A valve's plastic handwheel sits on a hexagon stem and needs a screw to keep it there. The hexagon takes the turning load; the screw only holds the wheel down. Datum: the floor of the well in the wheel's top.

- Well: 12.2 mm in diameter at the floor and 9.7 mm deep, with a 7.4 mm hole through the floor.
- Stem: its top is 2 mm below the datum, with an M7 x 1 female thread 10 mm deep.
- A 3 mm hex key, 3.5 mm over its corners, must pass right through the fitted screw to an adjuster inside the stem. It must not be able to turn this screw.
- A hand may pull on the wheel with about 100 N.
- Indoors, damp, up to 121 °C at the stem.
- Removable for service with a standard key. Quantity: 20,000 a year.

The 3 mm key has to pass, so the screw is hollow: a 3.9 mm bore clears the key's 3.5 mm corners. The screw's own socket is the next common size, 4 mm, cut 2.2 mm deep into the head. The smaller key turns freely in it.

It is turned from brass C360 in one chucking, then broached and tumbled. The head is 11.5 mm across, which fits the well with 0.35 mm to spare all round and spreads the clamping over 61 mm² of plastic. It is 3.5 mm high and lies well below the wheel's top.

The shank is 10.5 mm long, so 8.5 mm enters the stem, short of the thread's end. A relief of 5.7 mm diameter under the head lies inside the wheel's floor. It is the weakest section, with 13.6 mm²: 100 N gives 7 MPa.

CAD program (FreeCAD, mm):

```python
"""Wheel screw."""

import math

import FreeCAD as App
import Part
from FreeCAD import Vector

SCREW_D = 7
HEAD_D, HEAD_H, SHANK_L, SHANK_RELIEF, SCREW_KEY, SCREW_SOCKET, SCREW_BORE = 11.5, 3.5, 10.5, (5.7, 1.6), 4, 2.2, 3.9  # 4 mm hex key
KEY_PLAY = 0.05

# (diameter, height)
WHEEL_SCREW = [
    (0, -SHANK_L),
    (SCREW_D - 1.4, -SHANK_L),
    (SCREW_D, 0.7 - SHANK_L),
    (SCREW_D, -SHANK_RELIEF[1]),
    (SHANK_RELIEF[0], -SHANK_RELIEF[1]),
    (SHANK_RELIEF[0], 0),
    (HEAD_D, 0),
    (HEAD_D, HEAD_H - 0.5),
    (HEAD_D - 1, HEAD_H),
    (0, HEAD_H),
]

points = [Vector(d / 2, 0, z) for d, z in WHEEL_SCREW]
profile = Part.Face(Part.makePolygon(points + points[:1]))
screw = profile.revolve(Vector(0, 0, 0), Vector(0, 0, 1), 360)
bore = Part.makeCylinder(SCREW_BORE / 2, SHANK_L + HEAD_H, Vector(0, 0, -SHANK_L))  # passes the adjuster's 3 mm key

# hexagon with flats toward y
socket_r = (SCREW_KEY + KEY_PLAY) / 2 / math.cos(math.pi / 6)
corners = [
    Vector(socket_r * math.cos(i * math.pi / 3), socket_r * math.sin(i * math.pi / 3), HEAD_H - SCREW_SOCKET)
    for i in range(6)
]
socket = Part.Face(Part.makePolygon(corners + corners[:1])).extrude(Vector(0, 0, SCREW_SOCKET))

result = screw.cut(bore).cut(socket)
Part.show(result)
```
